Behind a servo motor's frame sits its encoder. It needs a sealed cover that also carries the signal socket. Datum: mounting face, shaft axis; z rearward, y up.
- Frame: 59.2 across flats, seam z 56.5, spigot 52.9 to z 61 with a 1.5 O-ring on a 50.7 groove; M3 threads at (−26.2, 16.3) and (26.2, −16.3); hole 2.5 wide, 2.5 deep at (16.3, −26.2).
- Encoder: 48.6 across. Its wires loop out to about 25.5 from the shaft axis. Both reach up to z 76.
- Socket, on top: base 19 × 15.4, centre x −13.9, z 71.2; pilot 10.9; O-ring 11.5 × 1.2; 1.6 tapping screws at x −6.3, z 66.6 and x −21.5, z 76.7. It is 9.3 high and must end below y 50.
- A 3 mm hex key must pass at (−24.75, 24.75).
- Nothing behind z 90.
- IP67, warm motor. 200,000 a year.

A turret, a round seal bore and screw holes in one thin shell point to injection moulding. PBT-GF30 V0 stays stiff on a warm motor. The core leaves through the open face, and one slide from above forms the turret's well and top. The side walls carry no dimple: even one 0.2 deep would lie across the mould's draw, and neither core nor slide would free it. Nothing in the brief needs one.

The 53.1 bore squeezes the O-ring from 1.5 to 1.2. Plastic creeps under a screw, so each M3 hole narrows to a 4.45 waist that grips a 4.5 steel sleeve, 20 long, and the sleeve takes the clamping force. A 2.2 peg fits the frame's third hole and lets the cover seat only one way.

The turret's top lies at y 34.6, so the socket ends at 43.9. An 11 mm well leads the wires up to it. A hollow in the turret's side clears the hex key. The rear wall is 2 thick, and the thick corners are cored out to avoid sink marks. A small notch at the seam takes a lever for opening.

The part in CadQuery (millimetres):

```python
"""Encoder cover."""

import math
import cadquery as cq

BODY_Z = 56.5
LIP_Z = 60
LOBE_Z = 76.5
REAR_Z = 79.5
RELIEF_R = 6
EDGE_R = 2.5
DRAFT = 0.5
COVER_SCREW_OUT = 26.2
COVER_SCREW_ALONG = 16.3
COVER_SCREWS = [(-COVER_SCREW_OUT, COVER_SCREW_ALONG), (COVER_SCREW_OUT, -COVER_SCREW_ALONG)]
COVER_PEG_AT = (COVER_SCREW_ALONG, -COVER_SCREW_OUT)
COVER_PEG_D = 2.2
COVER_PEG_L = 2
LEAD_IN = 0.4
COVER_SIDE, COVER_FLAT_W, COVER_WALL = 59.2, 39.6, 2
COVER_BORE_D, BELLY_D, DOME_D = 53.1, 58, 55.8
TURRET_X, TURRET_L, TURRET_Z, TURRET_W, TURRET_FOOT, TURRET_Y = -13.9, 19.4, 63.5, 15.4, 19, 34.6
TURRET_MID_Z = TURRET_Z + TURRET_W / 2
SCOOP_AT, SCOOP_R = (-25.8, 23.5), 4
LEDGE_X, LEDGE_Y = 7, 33.2
LEDGE_POCKET = (9, 2.8, 13)
WELL_D = 11
CORE_OUT, CORE_OUT_DEPTH, CORE_OUT_SHORT = [(27.9, 7.5), (27.9, 18), (22.9, 18)], 17.5, 7  # one in each corner of a flat
CORE_OUT_BY_SCREW = [(27.9, 7), (27.9, 12.6), (25.3, 12.6)]  # leaves a whole boss round the sleeve
SLEEVE_D = 4.5
SLEEVE_GRIP = 0.05
NOTCH_Y, NOTCH_L, NOTCH_W, NOTCH_DEPTH = -16, 4.5, 2.8, 0.5
SIGNAL_CORNER_X, SIGNAL_CORNER_FRONT, SIGNAL_CORNER_REAR = 7.6, 4.6, 5.5
SIGNAL_SCREWS = [(SIGNAL_CORNER_X, SIGNAL_CORNER_FRONT), (-SIGNAL_CORNER_X, -SIGNAL_CORNER_REAR)]
SIGNAL_NUTS = [(-x, y) for x, y in SIGNAL_SCREWS]
SIGNAL_PILOT_D = 1.3
SIGNAL_PILOT_DEPTH = 6.2


def level(z, x=0, y=0):
    return cq.Plane((x, y, z), (1, 0, 0), (0, 0, 1))


def deck(x, y, z):
    """A plane on top of the motor: its normal points up, its own y to the front."""
    return cq.Plane((x, y, z), (1, 0, 0), (0, 1, 0))


def lean(length, angle=DRAFT):
    return length * math.tan(math.radians(angle))


def turned(*points):
    """A closed outline of (r, z) points, revolved about z."""
    return cq.Workplane("XZ").polyline(points).close().revolve(360, (0, 0, 0), (0, 1, 0))


def body_section(side, flat):
    s, f = side / 2, flat / 2
    corners = [(s, -f), (s, f), (f, f), (f, s), (-f, s), (-f, f), (-s, f), (-s, -f), (-f, -f), (-f, -s), (f, -s), (f, -f)]
    inner = cq.selectors.BoxSelector((-f - 0.1, -f - 0.1, -1), (f + 0.1, f + 0.1, 1))
    return (
        cq.Sketch()
        .polygon([*corners, corners[0]])
        .vertices(inner)
        .fillet(RELIEF_R)
        .reset()
        .vertices(">X or <X or >Y or <Y")
        .fillet(EDGE_R)
        .reset()
    )


def drafted(sketch, plane, height, angle=DRAFT):
    """The sketch raised from the plane, its walls leaning in."""
    return cq.Workplane(plane).placeSketch(sketch).extrude(height, taper=angle)


def rounded_box(length, width, radius):
    return cq.Sketch().rect(length, width).vertices().fillet(radius).reset()


def cover_skin():
    """The cover's outer body: it follows the frame, is cut back below, and rises into the turret."""
    skin = drafted(body_section(COVER_SIDE, COVER_FLAT_W), level(BODY_Z), LOBE_Z - BODY_Z).faces(">Z").edges().fillet(0.6)

    # behind its lip the lower flat gives way to a round belly
    skin = skin.cut(
        cq.Workplane("XY", origin=(0, -COVER_FLAT_W / 2 - 0.7 - 6, LIP_Z))
        .rect(COVER_SIDE - 2 * EDGE_R, 12)
        .extrude(LOBE_Z - LIP_Z)
    )
    belly = turned(
        (0, LIP_Z),
        (BELLY_D / 2, LIP_Z),
        (BELLY_D / 2 - lean(LOBE_Z - LIP_Z), LOBE_Z - 1),
        (DOME_D / 2, LOBE_Z),
        (DOME_D / 2 - 0.1, REAR_Z),
        (0, REAR_Z),
    )
    skin = skin.union(belly.faces(">Z").edges().fillet(1.5))

    # the turret narrows a little to the rear
    plan = (
        cq.Sketch()
        .trapezoid(TURRET_L, TURRET_W + 2 * lean(TURRET_Y - TURRET_FOOT), 90 - DRAFT, angle=180)
        .vertices()
        .fillet(1)
        .reset()
    )
    skin = skin.union(drafted(plan, deck(TURRET_X, TURRET_FOOT, TURRET_MID_Z), TURRET_Y - TURRET_FOOT))
    ledge = LEDGE_X - TURRET_X - TURRET_L / 2 + 2
    skin = skin.union(
        drafted(rounded_box(ledge, 10, 0.6), level(TURRET_Z + 1, LEDGE_X - ledge / 2, LEDGE_Y - 5), TURRET_W - 1.2)
    )

    # keeps the way to the mounting screw free
    scoop = cq.Solid.makeCone(SCOOP_R, SCOOP_R + lean(20), 20, cq.Vector(*SCOOP_AT, TURRET_Z - 0.5))
    return skin.cut(cq.Workplane(obj=scoop))


def core_out(corners, depth):
    outline = cq.Sketch().polygon([*corners, corners[0]]).vertices().fillet(0.8).reset()
    return drafted(outline, level(BODY_Z), depth)


def sleeve_pin():
    """Half of a sleeve's hole; the two halves meet in a waist that grips it."""
    waist, length = (SLEEVE_D - SLEEVE_GRIP) / 2, (LOBE_Z - BODY_Z) / 2
    return cq.Workplane(obj=cq.Solid.makeCone(waist + lean(length), waist, length))


def cover_room():
    """All that the cover's main core forms: the encoder's room, the screw holes, the core-outs and the pry notch."""
    r, z = COVER_BORE_D / 2, REAR_Z - COVER_WALL
    room = (
        turned((0, BODY_Z), (r + LEAD_IN, BODY_Z), (r, BODY_Z + 2 * LEAD_IN), (r - lean(z - BODY_Z), z), (0, z))
        .faces(">Z")
        .edges()
        .fillet(1.5)
    )
    for turn in (0, 90, 180):
        left = core_out(CORE_OUT, CORE_OUT_SHORT if turn == 90 else CORE_OUT_DEPTH)
        right = core_out(CORE_OUT if turn == 90 else CORE_OUT_BY_SCREW, CORE_OUT_DEPTH).mirror("XZ")
        for pocket in (left, right):
            room = room.union(pocket.rotate((0, 0, 0), (0, 0, 1), turn))
    for x, y in COVER_SCREWS:
        room = room.union(sleeve_pin().translate((x, y, BODY_Z)))
    notch = cq.Workplane("XY", origin=(-COVER_SIDE / 2, NOTCH_Y, BODY_Z)).box(
        2 * NOTCH_DEPTH, NOTCH_L, NOTCH_W, centered=(True, True, False)
    )
    return room.union(notch)


def cover_well():
    """The way for the harness up through the turret, and a hole in each corner: two take the socket's screws, two core out the wall."""
    top = cq.Workplane(deck(TURRET_X, TURRET_Y, TURRET_MID_Z))
    down = cq.Vector(0, 0, -1)
    way = cq.Solid.makeCone(WELL_D / 2, WELL_D / 2 - lean(20), 20, cq.Vector(0, 0, 0), down)
    pilot = cq.Solid.makeCone(
        SIGNAL_PILOT_D / 2 + 0.03, SIGNAL_PILOT_D / 2 - 0.03, SIGNAL_PILOT_DEPTH, cq.Vector(0, 0, 0), down
    )
    pilots = top.pushPoints(SIGNAL_SCREWS + SIGNAL_NUTS).eachpoint(lambda loc: pilot.moved(loc), True)
    return top.pushPoints([(0, 0)]).eachpoint(lambda loc: way.moved(loc), True).union(pilots)


cover = cover_skin().cut(cover_room()).cut(cover_well())
for x, y in COVER_SCREWS:
    cover = cover.cut(sleeve_pin().rotate((0, 0, 0), (1, 0, 0), 180).translate((x, y, LOBE_Z)))

peg = cq.Solid.makeCone(
    COVER_PEG_D / 2, COVER_PEG_D / 2 - 0.15, COVER_PEG_L, cq.Vector(*COVER_PEG_AT, BODY_Z), cq.Vector(0, 0, -1)
)
cover = cover.union(cq.Workplane(obj=peg))

length, width, depth = LEDGE_POCKET
pocket_plane = cq.Plane(
    (LEDGE_X - COVER_WALL - length / 2, LEDGE_Y - 1.7 - width / 2, REAR_Z), (1, 0, 0), (0, 0, -1)
)
cover = cover.cut(drafted(rounded_box(length, width, 1), pocket_plane, depth))

result = cover
```
